Each wheel of a drive unit turns on a short axle that sticks out of a block like this. Datum: the rocking pin's axis, which runs along y at the unit's middle; x outward, z up.
- Axle: a 20.05 mm stub, 29 long, pressed in along x at z -3; its collar stops at x 55.
- Two plates clamp the block, at y ±19. Dowels of 6 mm at (33, -20) and (48, -35), and M6 screws at (48, -20) and (33, -35), pass through all three.
- A column foot stands inside, its flat side at x 22, from z -46 to 15. The block rocks about the pin, and must stop against that flat at 3°.
- A wall lies at x 57.
- Load: 560 N upward at x 119.
- 1,200 a year, for dry halls.

The wheel's load acts 64 mm outside the block and tries to lever the axle out, so the stub needs a long, stiff seat. A solid C45 block, 38 mm wide and 30 mm deep, takes in its whole 29 mm and grips 27 of them, between the chamfers at the bore's mouth and on the stub's end. At least 4 mm of steel stays between that bore and the nearest dowel.

The block also sets the rocking angle. Its lower inner edge is a pad, cut at 3° so that it lies flat on the foot at the stop instead of hitting with a corner. The pad starts at x 24.4 at the bottom and ends at 23.4, 26 mm below the pin. Above it the face draws back to x 25.

The pad's position relative to the plates decides the angle, so outline, pad and dowel holes are milled and reamed in one set-up. The M6 holes are 6.6 mm and locate nothing. The axle's bore is reamed afterwards, and the block is blackened.

The model, in build123d:

```python
"""Axle block. Lies flat like the plates, which it spaces and lines up. It carries one axle, and its pad ends the rocking.
Here y is the height above the floor, with the rocking pin's axis at y 68, and z runs against the unit's y."""

import math
from build123d import *

CLEAR = {4: 4.5, 5: 5.5, 6: 6.6, 8: 9}  # ISO 273 medium
LEAD = 0.5
CHAMFER = 1
WHEEL_D = 130
AXLE_Z = WHEEL_D / 2
STUB_D = 20
CROSS_Y = 24
CROSS_T = 10
CROSS_IN = CROSS_Y - CROSS_T / 2
FOOT_SIDE = 22
PIN_Z = 68
ROCK = 3  # each way: 12.5 from wheel to wheel
AXLE_BLOCK_X, AXLE_BLOCK_Z, PAD_TOP = (25, 55), (22, 80), 42
DOWEL_D = 6
DOWELS = ((33, 48), (48, 33))
THROUGH_SCREWS = ((48, 48), (33, 33))


def facing(origin, way):
    """A place whose z points that way."""
    return Location(Plane(origin, z_dir=way))


def pad_x(z):
    """Where the side of the column's foot lies when the box has rocked to its stop."""
    return (FOOT_SIDE + (PIN_Z - z) * math.sin(math.radians(ROCK))) / math.cos(math.radians(ROCK))


def axle_block_outline():
    (inner, outer), (low, high) = AXLE_BLOCK_X, AXLE_BLOCK_Z
    return [(outer, low), (pad_x(low), low), (pad_x(PAD_TOP), PAD_TOP), (inner, PIN_Z), (inner, high), (outer, high)]


with BuildPart() as block:
    with BuildSketch():
        Polygon(*axle_block_outline()[::-1], align=None)
    extrude(amount=CROSS_IN, both=True)
    with Locations(*[(x, y, CROSS_IN) for x, y in DOWELS]):
        CounterSinkHole(DOWEL_D / 2, DOWEL_D / 2 + LEAD, counter_sink_angle=90)
    with Locations(*THROUGH_SCREWS):
        Hole(CLEAR[6] / 2)
    with Locations(facing((AXLE_BLOCK_X[1], AXLE_Z, 0), (1, 0, 0))):
        CounterSinkHole(STUB_D / 2, STUB_D / 2 + CHAMFER, counter_sink_angle=90)

result = block.part
```
